A 6.6 kg flight battery drops into the tail of a drone and must lock itself in; a gloved thumb frees it. Design the catch.

Datum: its pivot, x to the right, y up.
- Pivot: a 7.8 mm boss with 4.3 mm between its shoulder and the screw's washer.
- Battery lug: x -12 to +4, top at y 66, 10 mm deep. It comes straight down and ends 1 mm in front of the catch's front face.
- The lug's cradle has a side wall out to x 7.5, from y 50 to 63. The catch must pass outside it.
- A roof from y 62.4 to 65 covers the pivot and the spring. The stem comes up through a slot in it, x 7.5 to 31.8, and the tab must stay above it through the whole swing.
- Return spring: 8 mm outside, 6.2 mm inside, 15 mm long, at y 22. It pushes towards -x from a seat at x 38.5.
- Swing available: 7° towards +x.
- If the drone tips over, the battery's 65 N hangs on the catch.
- Outdoors, with spray and washing. 10,000 a year.

The catch needs a hook, a stem round the cradle, a spring peg and a thumb tab. One moulding in PA6-GF30 gives all four, and it is stiff enough at 4 mm thick.

The hook reaches 7.5 mm forward from the plate and covers 6 mm of the lug's width, 0.3 mm above its top. At 66 mm from the pivot, 7° moves it 8.1 mm, so it clears the lug by 2 mm. Its sloping top lets the falling lug push it aside.

The middle of the overlap lies 1 mm to the spring's side of the pivot. An upward pull on the hook therefore turns it further shut, and the spring does not have to hold the battery.

The stem's inner edge runs at x 7.65, just outside the cradle. A 5 mm peg on its outer edge centres the spring. The tab is 61 mm wide for a glove. A pocket in the hook keeps its walls even, so it does not sink.

CAD program (build123d, mm):

```python
"""Battery catch. A thumb tab on a stem; the pack's lug pushes the hook aside, and it springs back over the lug.

The pivot is at x 4, y 600, not at the origin; z runs away from the battery, and the plate's front face is at z 9.
"""

import math
from build123d import *

ADD = Mode.ADD
CUT = Mode.SUBTRACT


def tan(degrees):
    return math.tan(math.radians(degrees))


MOULD_DRAFT = 1
HEEL_Z = (653, 666)
CATCH_PIVOT = (4, 600)
CATCH_Z = (9, 13)
CATCH_STEM = (11.5, 27.5)
CATCH_SPRING = 622


def outline(points, radius=0, z=0, plane=Plane.XY):
    with BuildSketch(plane.offset(z)) as sketch:
        Polygon(*points, align=None)
        if radius:
            fillet(sketch.vertices(), radius)
    return sketch.sketch


def prism(points, radius, z0, z1, draft=0, mode=ADD, plane=Plane.XY):
    """An outline extruded from z0 to z1; draft narrows it on the way."""
    root = Plane(plane.offset(z0).origin, plane.x_dir, plane.z_dir * (z1 - z0))
    radius = radius and max(radius, abs(z1 - z0) * tan(draft) + 0.3)
    body = Solid.extrude(outline(points, radius, z0, plane).face(), plane.z_dir * (z1 - z0))
    if draft:
        body = body.draft([face for face in body.faces() if abs(face.normal_at().dot(plane.z_dir)) < 0.5], root, draft)
    add(body, mode=mode)


def pegs(d, z0, z1, at=((0, 0),), draft=0, mode=ADD, plane=Plane.XY):
    """Round bosses or holes, d across at z0; draft narrows them toward z1."""
    height, way = abs(z1 - z0), (0, 0, math.copysign(1, z1 - z0))
    peg = Solid.make_cone(d / 2, d / 2 - height * tan(draft), height) if draft else Solid.make_cylinder(d / 2, height)
    add([plane.location * Plane((x, y, z0), (1, 0, 0), way).location * peg for x, y in at], mode=mode)


(x, y), (near, far), hook = CATCH_PIVOT, CATCH_STEM, HEEL_Z[1] + 0.3
near += 0.15
stem = [(x - 9, y - 9), (x + 9, y - 9), (far, y + 10), (far, CATCH_SPRING - 2.2), (far + 5, CATCH_SPRING - 1.5), (far + 5, CATCH_SPRING + 1.5), (far, CATCH_SPRING + 2.2), (far, hook + 3)]
tab = [(30, hook + 4), (22, 690), (7, 690), (5, 686), (-5, 686), (-7, 690), (-22, 690), (-31, hook), (near, hook), (near, y + 34), (x - 9, y + 7)]
with BuildPart() as catch:
    prism(stem + tab, 0.8, *CATCH_Z, MOULD_DRAFT)
    prism([(2, hook), (13, hook), (13, 684), (9, 684), (2, hook + 1.8)], 0.6, CATCH_Z[0], 1.5, MOULD_DRAFT)
    prism([(5.4, hook + 3), (10.5, hook + 3), (10.5, 681)], 0.8, 1.5, CATCH_Z[0], MOULD_DRAFT, CUT)
    pegs(8, *CATCH_Z, [CATCH_PIVOT], -MOULD_DRAFT, CUT)

result = catch.part
```
